- Job: plain bearing of a small propeller that runs in open, silty water; it takes side load and thrust, and is replaced when worn.
- Datum: the end face of the propeller's nylon hub is z = 0; the hub lies towards -z.
- Hub: 16 mm bore, 14 long. Another bush enters from its far end, so half of the bore is free.
- Journal: ground alumina, 12 mm.
- Thrust washer: lapped alumina, 24 across, with its face at z = 2.
- Thrust: 90 N steady, 130 N peak, on one bush at a time. Speed 2,700 rpm.
- Lubricant: only the water round it.
- 120 a year.

Oil is out, so the material must run on water against a hard ceramic. Phenolic laminate of a marine bearing grade does, and turns cleanly from rod.

A flanged bush takes both loads. The sleeve is 6.5 long, within its half of the hub, and 16.06 across for a press into the nylon. Its bore is 12.1, which leaves 0.1 for the water film.

The flange is as wide as the washer, 24 mm, to keep the pressure low. Less bore, chamfer and grooves, 280 mm² bears: 90/280 = 0.32 MPa at about 2.6 m/s, and 0.46 MPa at peak. At 1.8 thick it leaves 0.2 mm to the washer.

Two grooves cross the flange's face, 2 wide and 0.8 deep. They bring water to the journal and carry silt out, and they still work until 0.8 mm has worn away. The flange is faced in a second chucking, before the grooves are milled.

The model, in build123d:

```python
"""Propeller bush."""

import math
from build123d import *

BASE = (Align.CENTER, Align.CENTER, Align.MIN)
JOURNAL_D = 12
THRUST_WASHER = (24, 2)
BUSH_BORE = JOURNAL_D + 0.1
BUSH_D = 16
BUSH_L = 6.5
BUSH_FLANGE = 1.8
BUSH_FLANGE_D, BUSH_GROOVE = THRUST_WASHER[0], (2, 0.8)  # two grooves across the flange bring water to it and let silt out
PROPELLER_BUSH = [(BUSH_BORE, -BUSH_L, 0.3), (BUSH_D + 0.06, -BUSH_L, 0.4), (BUSH_D + 0.06, 0), (BUSH_FLANGE_D, 0), (BUSH_FLANGE_D, BUSH_FLANGE), (BUSH_BORE, BUSH_FLANGE, 0.3)]


def outline(corners, plane=Plane.XY):
    """A face from corners, each rounded by its radius."""
    points, runs = [Vector(x, y) for x, y, _ in corners], []
    for k, p in enumerate(points):
        a, b, r = (points[k - 1] - p).normalized(), (points[(k + 1) % len(points)] - p).normalized(), corners[k][2]
        half = math.radians(a.get_angle(b)) / 2
        runs.append((p + a * r / math.tan(half), p + (a + b).normalized() * (r / math.sin(half) - r), p + b * r / math.tan(half)) if r else (p, p, p))
    edges = []
    for k, run in enumerate(runs):
        edges.append(Edge.make_line(runs[k - 1][2], run[0]))
        if corners[k][2]:
            edges.append(Edge.make_three_point_arc(*run))
    return plane * Face(Wire(edges))


def half_section(profile):
    """(radius, z) of a turned profile, with its chamfers."""
    points, out = [Vector(p[0] / 2, p[1]) for p in profile], []
    for k, p in enumerate(points):
        size = profile[k][2] if len(profile[k]) > 2 else 0
        out += [p + (q - p).normalized() * size for q in (points[k - 1], points[(k + 1) % len(points)])] if size else [p]
    return [(p.X, p.Y) for p in out]


def turned(profile):
    return outline([(r, z, 0) for r, z in half_section(profile)], Plane.XZ)


width, depth = BUSH_GROOVE
with BuildPart() as part:
    revolve(turned(PROPELLER_BUSH), Axis.Z)
    with Locations((0, 0, BUSH_FLANGE - depth)):
        Box(2 * BUSH_FLANGE_D, width, depth, align=BASE, mode=Mode.SUBTRACT)
        Box(width, 2 * BUSH_FLANGE_D, depth, align=BASE, mode=Mode.SUBTRACT)

result = part.part
```
